Where the lead leaves a splash-proof servo, we need a piece that seals round it and keeps it from kinking or pulling on its solder joints. The lead is three separate round wires, each 1.3 across, side by side.

Datum: the lead's axis at the case's outer end face, x outward, z up; mm. The case's wall is 1.35 thick there and has a notch 6 wide, open downward, with its roof at z 1.45. The wall's inner face is flat to 1.87 either side of the lead's axis, then curves inward at radius 3.25. Across its outer face runs a cooling groove, 0.9 deep, from z 1.9 to 2.7. A cover closes the notch from below at z -2.25; inside the wall, its lip rises to z -1.4. The cover's O-ring, 0.7 cord, crosses under the piece between x -1.5, where it lies against the lip, and -0.45, in a gland 0.52 high. A circuit board ends at x -3.2. Outside, no more than 2.5 may stand out, or the servo won't enter its frame. Vibration, grease, -10 to 50 °C outside, with the case itself at up to 79 °C; 5,000 a year.

Sealing and flexing both call for rubber, and grease points to nitrile, which also stands the case's 79 °C, moulded with a side core for the wires' way.

The neck fills the notch and is 6.3 mm wide for its 6 mm, and 0.3 mm too tall. Closing the cover squeezes it onto the wires. The way through it follows the three round wires, because a plain slot would leave open corners between them. A step under the neck, 0.52 mm high, makes room for the cover's O-ring.

Flanges on both sides of the wall take pull and push: outside 9 x 5 x 1 mm, inside 8 mm wide and up to 1.5 mm thick. The inner one starts 0.15 mm above the cover's lip and ends 0.35 mm short of the board. The top 0.6 mm of the outer one spans the cooling groove, so it bears mainly on the 1.5 mm at each side of the notch.

The way flares through the outer flange and a 1 mm tail, which lets the lead bend gently. In all, 2 mm stands out.

CAD program (CadQuery, mm):

```python
"""Strain relief. About the lead's axis, with the case's end face at x = 0."""

import math
import cadquery as cq

LENGTH = 40
LOWER_SEAM = 3
SCREW_X, SCREW_Y = 17.3, 7.75
SEAL_X, SEAL_Y, SEAL_TO_SCREW, SEAL_R = 19.1, 9.1, 1.8, 3.7
GLAND_W = 0.9
GLAND_H = 0.52
MOUTH_TOP = 6.7
NOTCH_W = 6
LIP_H = 0.85
BREAK = 0.15
LEAD_D = 1.3
LEAD_Z = 5.25
RELIEF_FLANGE_W, RELIEF_FLANGE_T, RELIEF_FLANGE_H, RELIEF_TAIL_L, RELIEF_SQUEEZE, RELIEF_FLARE = 9, 1, 5, 1, 0.15, 0.8
MOUTH_INSET = GLAND_W / 2


def seal_outline(inset=0.0):
    """The case's seal line about the case's centre, an octagon with rounded corners, moved inward by inset. Here it gives the inner face of the case's wall."""
    x, y, keep, radius = SEAL_X - inset, SEAL_Y - inset, SEAL_TO_SCREW + inset, SEAL_R - inset
    slant = SCREW_X + SCREW_Y - keep * math.sqrt(2)
    half = [(x, slant - x), (slant - y, y), (y - slant, y), (-x, slant - x)]
    corners = half + [(u, -v) for u, v in reversed(half)]
    return cq.Sketch().polygon(corners + corners[:1]).vertices().fillet(radius)


def rounded_rectangle(width, height, radius):
    return cq.Sketch().rect(width, height).vertices().fillet(radius)


def lead_way():
    """The way through the strain relief: shaped to the three wires, then flared so that the lead can bend as it leaves."""
    flare = (
        cq.Workplane("YZ")
        .slot2D(3 * LEAD_D, LEAD_D)
        .workplane(offset=RELIEF_FLANGE_T + RELIEF_TAIL_L)
        .slot2D(3 * LEAD_D + 2 * RELIEF_FLARE, LEAD_D + RELIEF_FLARE / 2)
        .loft(ruled=True)
    )
    wires = cq.Workplane("YZ").rect(2 * LEAD_D, LEAD_D / 3).extrude(-NOTCH_W)
    for y in (-LEAD_D, 0, LEAD_D):
        wires = wires.union(cq.Workplane("YZ").center(y, 0).circle(LEAD_D / 2).extrude(-NOTCH_W))
    return flare.union(wires)


wall, neck_w = LENGTH / 2 - SEAL_X + MOUTH_INSET, NOTCH_W + 2 * RELIEF_SQUEEZE
under, over = LOWER_SEAM - LEAD_Z, MOUTH_TOP - LEAD_Z + 2 * RELIEF_SQUEEZE

# inner flange, which lies against the case's wall over the bottom cover's lip
flange_z = under + LIP_H + BREAK
flange_h = MOUTH_TOP - LOWER_SEAM - LIP_H - BREAK
at_wall = cq.Workplane("XY", origin=(-wall, 0, flange_z))
inner_flange = (
    cq.Workplane("XY", origin=(-LENGTH / 2, 0, flange_z))
    .placeSketch(seal_outline(MOUTH_INSET))
    .extrude(flange_h)
    .intersect(at_wall.rect(3 * RELIEF_FLANGE_T, RELIEF_FLANGE_W - RELIEF_FLANGE_T).extrude(flange_h, combine=False))
    .union(
        cq.Workplane("XY", origin=(-wall, 0, flange_z))
        .rect(2 * RELIEF_FLANGE_T, neck_w)
        .extrude(flange_h)
    )
)

# neck, stepped for the lower O-ring; the notch squeezes it onto the wires
neck = (
    cq.Workplane("XZ")
    .polyline([
        (0, under),
        (0, over),
        (-wall, over),
        (-wall, under + GLAND_H),
        (GLAND_W - wall, under + GLAND_H),
        (GLAND_W - wall, under),
    ])
    .close()
    .extrude(neck_w / 2, both=True)
)

outer_flange = (
    cq.Workplane("YZ")
    .placeSketch(rounded_rectangle(RELIEF_FLANGE_W, RELIEF_FLANGE_H, RELIEF_FLANGE_T))
    .extrude(RELIEF_FLANGE_T)
)
tail = (
    cq.Workplane("YZ", origin=(RELIEF_FLANGE_T, 0, 0))
    .placeSketch(rounded_rectangle(RELIEF_FLANGE_W - RELIEF_FLANGE_T, RELIEF_FLANGE_H - RELIEF_FLANGE_T, RELIEF_FLANGE_T))
    .extrude(RELIEF_TAIL_L, taper=10)
)

result = inner_flange.union(neck).union(outer_flange).union(tail).cut(lead_way())
```
